- First gear on a robot's wrist motor. The same piece must serve two motors, so 400 a year are needed.
- Datum: the motor's mounting face; distances run out along the shaft.
- Shaft: 22 mm, from a 30 mm shoulder at 8 mm to its end at 50 mm, with a 6 x 6 x 32 key that is sunk 3.5 mm.
- An M8 screw in the shaft's end pulls with 29 kN on a washer of 33 mm, which must clamp the gear against the shoulder.
- Mates, module 2.5 and 20 degrees: one has 72 teeth at a centre distance of 125 mm, the other 52 teeth at 100 mm. The first one's teeth lie between 27 and 51 mm, the other's between 29 and 51 mm.
- Torque up to 43 N m, speed up to 4,500 rpm, in grease.
- It enters with the motor through a 102 mm hole.

Both mates lead to the same answer: 2 x 125 / 2.5 - 72 and 2 x 100 / 2.5 - 52 are each 28 teeth. The tips measure 75 mm and pass the hole easily.

The teeth fill the 24 mm between 27 and 51 mm. A plain hub, 40 mm across, reaches back to the shoulder. The gear ends 1 mm beyond the shaft, so the washer presses on the gear and never on the shaft. What remains of the shoulder after chamfers and keyway is about 230 mm2, and 29 kN press it with 126 MPa.

At 43 N m the teeth carry 43 / 0.035 = 1,230 N. They are small and fast, so wear decides the material: 16MnCr5, turned, hobbed and case-hardened, with the bore ground afterwards. The keyway runs right through and leaves 6 mm of hub above it.

The model, in CadQuery:

```python
"""Wrist pinion. z = 0 is the motor's mounting face, and the shaft points to -z."""

import math
import cadquery as cq

KEY_WIDTH, KEY_HEIGHT, KEY_SUNK = 6, 6, 3.5  # DIN 6885 A
SHAFT, SHAFT_OUT = 22, 50
SHAFT_SHOULDER = 8
MODULE, BACKLASH = 2.5, 0.15
WRIST_PINION = 28
GEAR_FACE = 24
HUB = 40
EDGE = 0.5


def polar(radius, angle):
    return radius * math.cos(math.radians(angle)), radius * math.sin(math.radians(angle))


def tip_diameter(teeth):
    return MODULE * (teeth + 2)


def gear_teeth(workplane, teeth):
    """Involute teeth of 20 degrees, the first on +x."""
    pitch, tip = MODULE * teeth / 2, tip_diameter(teeth) / 2 + 0.5
    base, root = pitch * math.cos(math.radians(20)), pitch - 1.3 * MODULE

    def involute(r):
        a = math.acos(min(base / r, 1))
        return math.tan(a) - a

    def half(r):
        return math.degrees((math.pi * MODULE / 2 - BACKLASH) / (2 * pitch) + involute(pitch) - involute(r))

    low = max(base, root + 0.3 * MODULE)
    middle = (low + tip) / 2
    foot = half(low) + math.degrees(0.25 * MODULE / root)
    outline = workplane.moveTo(*polar(root, -foot))
    for k in range(teeth):
        angle = k * 360 / teeth
        outline = (
            outline.lineTo(*polar(low, angle - half(low)))
            .threePointArc(polar(middle, angle - half(middle)), polar(tip, angle - half(tip)))
            .lineTo(*polar(tip, angle + half(tip)))
            .threePointArc(polar(middle, angle + half(middle)), polar(low, angle + half(low)))
            .lineTo(*polar(root, angle + foot))
        )
        if k < teeth - 1:
            outline = outline.lineTo(*polar(root, (k + 1) * 360 / teeth - foot))
    return outline.close()


# Stands on the motor's shaft, 1 beyond its end, so that the end washer clamps it.
start, end = -SHAFT_OUT - 1, -SHAFT_SHOULDER
keyway_top = SHAFT / 2 + KEY_HEIGHT - KEY_SUNK + 0.3

# Turned blank
blank = (
    cq.Workplane("XY", origin=(0, 0, start))
    .circle(tip_diameter(WRIST_PINION) / 2)
    .extrude(GEAR_FACE)
    .edges("%CIRCLE")
    .chamfer(EDGE)
    .faces(">Z")
    .workplane()
    .circle(HUB / 2)
    .extrude(end - start - GEAR_FACE)
    .faces(">Z")
    .edges()
    .chamfer(EDGE)
    .faces(">Z")
    .workplane()
    .hole(SHAFT)
    .faces("<Z or >Z")
    .edges(cq.selectors.RadiusNthSelector(0))
    .chamfer(EDGE)
)

# Tooth gaps
gaps = gear_teeth(
    cq.Workplane("XY", origin=(0, 0, start)).circle(tip_diameter(WRIST_PINION)), WRIST_PINION
).extrude(GEAR_FACE)

keyway = cq.Workplane("XY", origin=(0, 0, start)).box(
    keyway_top, KEY_WIDTH, end - start, centered=(False, True, False)
)

result = blank.cut(gaps).cut(keyway)
```
